- A side bracket on a wall-climbing robot: it carries one end of the front hood and one end of a round guard bar. One stands at each side.
- Datum: the upper front edge of the frame beam's end face. Forward and up are positive.
- Beam end: 20 mm deep, with M6 threads 10 back, at 11 and 30 down.
- The deck lies on the beam, ends at the datum's front edge and overhangs the beam's end by 8 mm.
- Hood: underside 56 up, M4 screws from above at 16 and 78 forward; its front edge is at 88.
- Guard bar: an M5 screw from outside at 64 forward, 14 up. The bar's inner side is 18 mm outboard of the beam's end, and a 10 mm long spacer on the screw fills the gap between bar and bracket.
- A turning wheel ends 4 mm inboard of the beam's end.
- Load: 250 N at the hood's front, away from the wall, when the robot is tipped off it.
- Outdoors, 80 a year.

All the loads lie in one plane, so a flat plate does the job: 8 mm 6061-T6, laser-cut, with its holes drilled in a jig. The thickness equals the deck's overhang and takes M4 threads in the top edge. The plate stays wholly outboard of the beam's end, 4 mm clear of the wheel.

The foot passes under the deck with 0.5 mm to spare, then the plate rises in front of it with the same gap. In front of the screws the section is narrowest at that inner corner, 30.8 mm. If one bracket takes the whole 250 N at 77 mm, the stress is 250 x 77 / 1,265 = 15 MPa.

A slanted lower edge carries the arm forward without a notch on that side. The guard bar's M5 thread goes right through. The outline is the same from both faces, so one part serves left and right.

CAD program (OpenSCAD, mm):

```openscad
/*
Cheek. Drawn with x forward and y up, which are the robot's y and z.

The brief's datum lies at (100, 140), and z = 0 is the middle of the plate's thickness.
*/

$fn = 96;
eps = 0.01;

PITCH = [[3, 0.5], [4, 0.7], [5, 0.8], [6, 1.0], [8, 1.25], [10, 1.5], [12, 1.75]];
CLEARANCE = [[3, 3.4], [4, 4.5], [5, 5.5], [6, 6.6], [8, 9.0], [10, 11.0], [12, 13.0]];

FRONT_Y = 100;
DECK_Z = 140;
DECK_T = 6;
DECK_TOP = DECK_Z + DECK_T;
CROSS_T = 20;
HOOD_Z = 196;
STRIP_BOLT_Y = 178;
CHEEK_T = 8;
CHEEK_FRONT = 186;
CHEEK_FOOT = 100;
CHEEK_ARM = 144;
CHEEK_BOLTS = [for (z = [110, 129]) [FRONT_Y - CROSS_T / 2, z]];  // y, z
HOOD_SIDE_BOLT_Y = 116;
HOOP_D = 16;
HOOP_END_BOLT = 164;
HOOP_Z = DECK_TOP + HOOP_D / 2;

back = FRONT_Y - CROSS_T;
step = FRONT_Y + 0.5;
under = DECK_Z - 0.5;

// Each corner is [x, y, fillet radius].
outline = [
    [back, CHEEK_FOOT, 4],
    [step + 4, CHEEK_FOOT, 4],
    [step + 48, CHEEK_ARM, 4],
    [CHEEK_FRONT, CHEEK_ARM, 4],
    [CHEEK_FRONT, HOOD_Z, 4],
    [step + 6, HOOD_Z, 4],
    [step + 6, under + 20, 4],
    [step, under + 14, 4],
    [step, under, 0],
    [back, under, 4]
];

function xy(p) = [p[0], p[1]];
function unit(v) = v / norm(v);

// The arc that rounds corner b between its neighbours a and c.
function fillet(a, b, c, r) =
    r == 0 ? [b] :
    let (
        u = unit(a - b),
        v = unit(c - b),
        half = acos(u * v) / 2,
        centre = b + unit(u + v) * r / sin(half),
        start = b + u * r / tan(half) - centre,
        from = atan2(start[1], start[0]),
        turn = -sign(cross(u, v)) * (180 - 2 * half),
        n = ceil($fn * abs(turn) / 360)
    )
    [for (i = [0:n]) centre + r * [cos(from + turn * i / n), sin(from + turn * i / n)]];

module rounded_polygon(corners) {
    n = len(corners);
    polygon([
        for (i = [0:n - 1])
            each fillet(xy(corners[(i + n - 1) % n]), xy(corners[i]),
                        xy(corners[(i + 1) % n]), corners[i][2])
    ]);
}

module drill(d, depth) {
    translate([0, 0, -depth])
        cylinder(d = d, h = depth + eps);
}

// A blind thread, drilled two pitches deeper.
module tap(m, depth) {
    pitch = lookup(m, PITCH);
    drill(m, depth);
    drill(m - pitch, depth + 2 * pitch);
}

module cheek() {
    difference() {
        linear_extrude(height = CHEEK_T, center = true)
            rounded_polygon(outline);

        for (p = CHEEK_BOLTS)
            translate([p[0], p[1], CHEEK_T / 2])
                drill(lookup(6, CLEARANCE), CHEEK_T + eps);

        translate([HOOP_END_BOLT, HOOP_Z, CHEEK_T / 2])
            drill(5, CHEEK_T + eps);  // M5

        for (x = [HOOD_SIDE_BOLT_Y, STRIP_BOLT_Y])
            translate([x, HOOD_Z, 0])
                rotate([-90, 0, 0])
                    tap(4, 12);
    }
}

cheek();
```
